A hand-turned screw is wanted for a small dovetail slide; two go into each machine, so 400 a year. Zero is the middle of the slide.

It runs in flanged bronze bushes of 8.02 mm bore. Their flanges face inward at -40 and +40, and the shank of the bush at the lower end reaches to -44.4. A bronze nut, M10 × 1.5 and 16 mm long, travels 22 mm each way. A knob sits from 49.7 to 93.7; its 8 mm bore ends at 89.7, in the floor of a recess 10 mm wide. It has an M4 set screw 12 mm from its lower end, and must also be held from above.

A wave washer under the knob pulls the screw outward with 120 N to remove end play. It stands on the flange of a third such bush, which faces outward at 49. The slide loads the screw with about 60 N and must stay where it is set. Gloved hands turn it, in dusty air.

The slide must hold its own setting, and a 1.5 mm lead on M10 climbs at only 3 degrees, so friction does it. I turn the screw in one piece from 11SMnPb30, which threads cleanly and runs well in bronze.

The 10 mm part lies between the bushes, with 7.96 mm journals on both sides. At +40 the wave washer draws its shoulder onto the bush flange. The last 4 mm before it stay unthreaded, so the shoulder is a full ring of about 28 mm², and 180 N gives some 6 MPa. At the other end I leave 0.5 mm free, so the screw is located at one end only and can't jam.

The upper journal runs on through the knob to 89.7. A flat 0.7 mm deep takes the set screw and carries the turning force. An M4 thread in the end holds the knob down.

The part in FreeCAD (millimetres):

```python
"""Lead screw."""

import FreeCAD as App
import Part
from FreeCAD import Vector

PITCH = 0.7  # M4
LEAD_IN = 0.5
SLIDE_L = 80
END_T = 8
WAVE_H = 0.7  # a wave washer under the knob draws the screw's shoulder onto its bush
KNOB_Z = SLIDE_L / 2 + END_T + 1 + WAVE_H
KNOB_H = 44
KNOB_SET = 12
SCREW_TOP = KNOB_Z + KNOB_H - 4


def turned(*corners):
    """The body of revolution about z of a profile (radius, z)."""
    points = [Vector(a, 0, b) for a, b in corners]
    profile = Part.Face(Part.makePolygon(points + points[:1]))
    return profile.revolve(Vector(0, 0, 0), Vector(0, 0, 1), 360)


def tapped(top, d, depth):
    """A blind tapped hole down from top, with its core drilled further."""
    core, further = d - PITCH, depth + 3 * PITCH
    return turned(
        (0, top),
        (d / 2, top),
        (d / 2, top - depth),
        (core / 2, top - depth),
        (core / 2, top - further),
        (0, top - further - 0.3 * core),
    )


r, far, near = 3.98, 0.5 - SLIDE_L / 2, SLIDE_L / 2
screw = turned(
    (0, far - 6),
    (r - LEAD_IN, far - 6),
    (r, far - 6 + LEAD_IN),
    (r, far),
    (5, far + 5 - r),
    (5, near),
    (r, near),
    (r, SCREW_TOP - LEAD_IN),
    (r - LEAD_IN, SCREW_TOP),
    (0, SCREW_TOP),
)
flat = Part.makeBox(8, 0.7, 10, Vector(-4, 3.3, KNOB_Z + KNOB_SET - 5))
screw = screw.cut(flat)
screw = screw.cut(tapped(SCREW_TOP, 4, 10))

result = screw.removeSplitter()
Part.show(result)
```
